- A post that holds one end of a swinging lifting ring on a chest's side.
- Datum: the outer face of the steel plate it stands on, and the centre of that plate's 5.5 mm hole.
- Plate: 4.76 mm thick, with a flat seat of 17 x 18 mm, measured between the points of a diamond. The hole runs on through 18 mm of plywood; the inside is accessible.
- Ring: 9.525 mm round bar. Its end lies level, parallel to the chest's side, 17 mm out from the datum. It is straight from 12 mm inside the post's axis to 7 mm outside it.
- The post is slipped on through the ring's 34 mm gap.
- Load: 125 N upwards from the ring, which turns through half a circle.
- Bare hands; heated rooms.
- 1,200 a year, four per chest.

The ring must turn freely, and nothing may show outside but ironwork, so the post is fixed by an M5 screw from inside. It is turned from mild steel bar, cross drilled, tapped, blacked and oiled.

A 10.5 mm hole gives the bar almost 1 mm of play. The 16 mm ball around it leaves 2.75 mm of steel above and below the bar, and passes easily through the ring's gap. The hole is about 12 mm long where it breaks out of the ball, so it stays on the straight part of the bar.

The neck is 9 mm across. At its threaded part, 12 mm from the ring's axis, 125 N gives 1,500 Nmm / 65 mm³ = 23 MPa, far below yield. A 12 mm collar fits the plate's flat seat.

The thread is 7 mm deep in a 9.5 mm drilling, which gives the tap room and stops 2.25 mm short of the cross hole.

The model, in CadQuery:

```python
"""Eye. A ball-headed post for the ring, drawn against its plate by an M5 screw from inside."""

import cadquery as cq

EYE_H, BALL_D, COLLAR_D, NECK_D, EYE_BORE = 17, 16, 12, 9, 10.5
EYE_THREAD = 5
EYE_THREAD_L = 7
EYE_DRILL = 4.2
EYE_DRILL_L = 9.5
EYE_FLAT = 0.5  # faced off the ball's crown

post = (
    cq.Workplane("XZ")
    .polyline([(0, 0), (COLLAR_D / 2, 0), (COLLAR_D / 2, 2), (NECK_D / 2, 5), (NECK_D / 2, EYE_H), (0, EYE_H)])
    .close()
    .revolve(360, (0, 0, 0), (0, 1, 0))
    .edges(cq.selectors.NearestToPointSelector((0, 0, 2)))
    .fillet(1)
    .edges(cq.selectors.NearestToPointSelector((0, 0, 5)))
    .fillet(4)
)

ball = cq.Workplane("XY", origin=(0, 0, EYE_H)).sphere(BALL_D / 2)
crown = (
    cq.Workplane("XY", origin=(0, 0, EYE_H + BALL_D / 2 - EYE_FLAT))
    .rect(2 * BALL_D, 2 * BALL_D)
    .extrude(BALL_D)
)

eye = (
    post.union(ball)
    .edges(cq.selectors.NearestToPointSelector((0, 0, EYE_H - BALL_D / 2)))
    .fillet(2)
    .cut(crown)
    .cut(cq.Workplane("XY").circle(EYE_DRILL / 2).extrude(EYE_DRILL_L))
    .cut(cq.Workplane("XY").circle(EYE_THREAD / 2).extrude(EYE_THREAD_L))
    .cut(cq.Workplane("YZ", origin=(0, 0, EYE_H)).circle(EYE_BORE / 2).extrude(BALL_D, both=True))
)

result = eye
```
